Seal the lid of a small underwater motor pod, please. The owner never opens it, but service may. Outside pressure is 0.2 bar at 2 m depth, in chlorinated water of 10 to 35 °C, and the lid is drawn down by seven 2.9 mm screws in plastic.

The groove in the housing is 2.8 mm wide and 2.0 mm deep, and the flat lid closes it face to face. Its path is a taut line round three circles. Taking the first circle's centre as datum, the groove's inner edge has a radius of 19 mm there, and 14 mm at (34, 16) and (34, −16). The length round is about 216 mm.

The part must stay in the groove while the lid, with the motor hanging from it, is lowered in. One per pod, 50,000 a year.

The screws bite in plastic, so the seal must be soft and need little force. Silicone does that and keeps its spring over years of squeeze.

The section is a plain rectangle, 1.8 mm wide and 2.5 mm high. The lid closes it to 2.0 mm, a squeeze of 20%. Rubber keeps its volume, so the section spreads to 1.8 × 2.5 / 2.0 = 2.25 mm. The 2.8 mm groove still has room, and the lid can close fully. At a stiffness of about 2.5 MPa the seal presses with 0.5 MPa, far above the water's 0.02. That takes roughly 0.5 × 1.8 × 216 = 194 N, or 28 N a screw.

The ring is pressed in a mould to the groove's own path, with 0.5 mm to spare on each side. It lies in place without stretching, and it has no joint, as a cut cord would. The mould parts along one edge, so flash stays off the two sealing faces.

The part in build123d (millimetres):

```python
"""Pod gasket. ."""

from math import acos, atan2, cos, degrees, hypot, radians, sin
from build123d import *

POD = [(0, 0, 20), (34, -16, 15), (34, 16, 15)]  # nose and corners of its plan at the top: x, y, radius
GASKET = (-0.5, 1.3, 2.5, 2)  # inner and outer offset, free height, depth of its groove


def polar(r, angle, at=(0, 0)):
    return at[0] + r * cos(radians(angle)), at[1] + r * sin(radians(angle))


def heading(start, end):
    return degrees(atan2(end[1] - start[1], end[0] - start[0]))


def belt(circles, grow=0):
    """The outline of a taut belt round circles (x, y, radius), listed anticlockwise."""
    pairs = list(zip(circles, circles[1:] + circles[:1]))
    normals = [heading(a, b) - degrees(acos((a[2] - b[2]) / hypot(b[0] - a[0], b[1] - a[1]))) for a, b in pairs]
    with BuildSketch() as sketch:
        with BuildLine():
            for (a, b), before, after in zip(pairs, normals[-1:] + normals, normals):
                ThreePointArc(*[polar(a[2] + grow, before + (after - before) % 360 * k / 2, a) for k in range(3)])
                Line(polar(a[2] + grow, after, a), polar(b[2] + grow, after, b))
        make_face()
    return sketch.sketch


with BuildPart() as gasket:
    with BuildSketch():
        add(belt(POD, GASKET[1]))
        add(belt(POD, GASKET[0]), mode=Mode.SUBTRACT)
    extrude(amount=GASKET[2])

result = gasket.part
```
